Sheets of this shape stack into the standing core of a 24 V outer-rotor motor.

- Sixty-six equally thick sheets make a core 33 high; 396,000 sheets a year.
- Thirty magnets turn outside at radius 50.5, each 9.2 wide, with about 1 T in the gap. The field alternates at 88 Hz at rated speed.
- The gap to the magnets is 0.5.
- There are 27 coils, one to a tooth, each with 14 mm² of copper. Slot lining takes 0.3 from each wall, and a winding needle lays the wire from outside.
- The core sits on an aluminium carrier 64.06 across with one groove 4 wide, its floor at radius 30.9.
- Peak torque is 15 N m.
- The core must be handled as one piece before winding.

At nearly 400,000 sheets a year a progressive die is the obvious tool. A height of 33 over 66 sheets means 0.5 strip, and M400-50A is a common grade that keeps iron loss low at 88 Hz.

The outside is 100 across, for the 0.5 gap. Each tooth is 4.2 wide and ends in a 9.2 shoe, leaving a slot mouth of about 2.1 for the wire. Two coil sides put 28 mm² of copper in a slot of about 74 mm², a 38% fill. The price is a saturated tooth: 9.2 x 1 T / 4.2 = 2.2 T. A wider tooth would crowd the winding.

The yoke behind the slots is 2.8 deep. A tab 3.9 wide stands 1 into the bore and keys the sheet to its carrier. Nine half-sheared pegs, 1.5 across and 0.25 high, lie at the roots of every third tooth. They bite 0.02 into the next sheet and lock the core. With pegs on every sheet, the die would also lock each core to the next. So one sheet in 66, the end one on the pegs' side, has nine holes 1.5 across, punched right through, in place of its pegs. Its neighbour's pegs grip in these holes, and nothing stands out to catch the next core. In all else it equals the other 65, and the same die makes it, with nine punches that come into play at every 66th stroke. The program builds it as `end_sheet`, and the common sheet as `result`.

The part in build123d (millimetres):

```python
"""Lamination."""

from build123d import *

TEETH = 27
STATOR_R = 50
STATOR_BORE = 64
LAMINATION_T = 0.5
TOOTH_W, TOOTH_ROOT, TOOTH_NECK, SHOE_X, SHOE_W, SLOT_CORNER = 4.2, 34.8, 47.6, 48.5, 9.2, 1
TAB_W, TAB_H, TAB_PLAY = 4, 1, 0.1
LOCKS, LOCK_R, LOCK_D, LOCK_H, LOCK_PRESS = 9, 36, 1.5, 0.25, 0.02  # half-sheared pegs, by which the die locks the sheets into one core
LINER_MOUTH = 2.8
UP = (Align.CENTER, Align.CENTER, Align.MIN)


def outline(corners, plane=Plane.XZ):
    """A closed sketch through (u, v) corners; a third number rounds that corner."""
    with BuildSketch(plane) as sketch:
        Polygon(*[c[:2] for c in corners], align=None)
        for u, v, radius in (c for c in corners if len(c) == 3):
            fillet(sketch.vertices().sort_by_distance((u, v, 0))[0], radius)
    return sketch.sketch


def slot_corners(inset=0.0):
    """Half of a winding slot that lies along +x, from its floor to the shoe; inset gives the liner's faces."""
    half = 180 / TEETH
    root, neck, shoe = (Vector(x, -y).rotate(Axis.Z, half) for x, y in ((TOOTH_ROOT, TOOTH_W / 2), (TOOTH_NECK, TOOTH_W / 2), (SHOE_X, SHOE_W / 2)))
    flank, roof = (neck - root).normalized(), (shoe - neck).normalized()
    inward = lambda way: Vector(way.Y, -way.X) * inset
    meet = lambda p, u, q, v: p + u * ((q - p).cross(v).Z / u.cross(v).Z)
    mouth = LINER_MOUTH / 2 if inset else shoe.Y
    corners = (meet(root + inward(flank), flank, root + Vector(inset, 0), Vector(0, 1)), meet(root + inward(flank), flank, neck + inward(roof), roof),
               meet(neck + inward(roof), roof, Vector(0, mouth), Vector(1, 0)))
    return [(c.X, c.Y) for c in corners]


def slot_outline(inset=0.0):
    """A whole slot with its mouth, as corners with their radii."""
    root, neck, shoe = slot_corners(inset)
    half = [(*root, SLOT_CORNER - inset), (*neck, SLOT_CORNER - inset), shoe, (STATOR_R + 1.5, shoe[1])]
    return [(x, -y, *r) for x, y, *r in half] + half[::-1]


def make_lamination(end=False):
    """end: the core's last sheet on the pegs' side, with through holes in place of pegs, so that the next core comes away."""
    with BuildPart() as lamination:
        with BuildSketch():
            Circle(STATOR_R)
            Circle(STATOR_BORE / 2, mode=Mode.SUBTRACT)
            with Locations((STATOR_BORE / 2, 0)):
                RectangleRounded(2 * TAB_H, TAB_W - TAB_PLAY, 0.3)
            with PolarLocations(0, TEETH, 180 / TEETH):
                add(outline(slot_outline(), Plane.XY), mode=Mode.SUBTRACT)
        extrude(amount=LAMINATION_T)
        with PolarLocations(LOCK_R, LOCKS):
            Cylinder(LOCK_D / 2, LAMINATION_T if end else LOCK_H, align=UP, mode=Mode.SUBTRACT)
        if not end:
            with Locations((0, 0, LAMINATION_T)), PolarLocations(LOCK_R, LOCKS):
                Cylinder((LOCK_D + LOCK_PRESS) / 2, LOCK_H, align=UP)
    return lamination.part


end_sheet = make_lamination(end=True)  # one in 66
result = make_lamination()  # the other 65
```
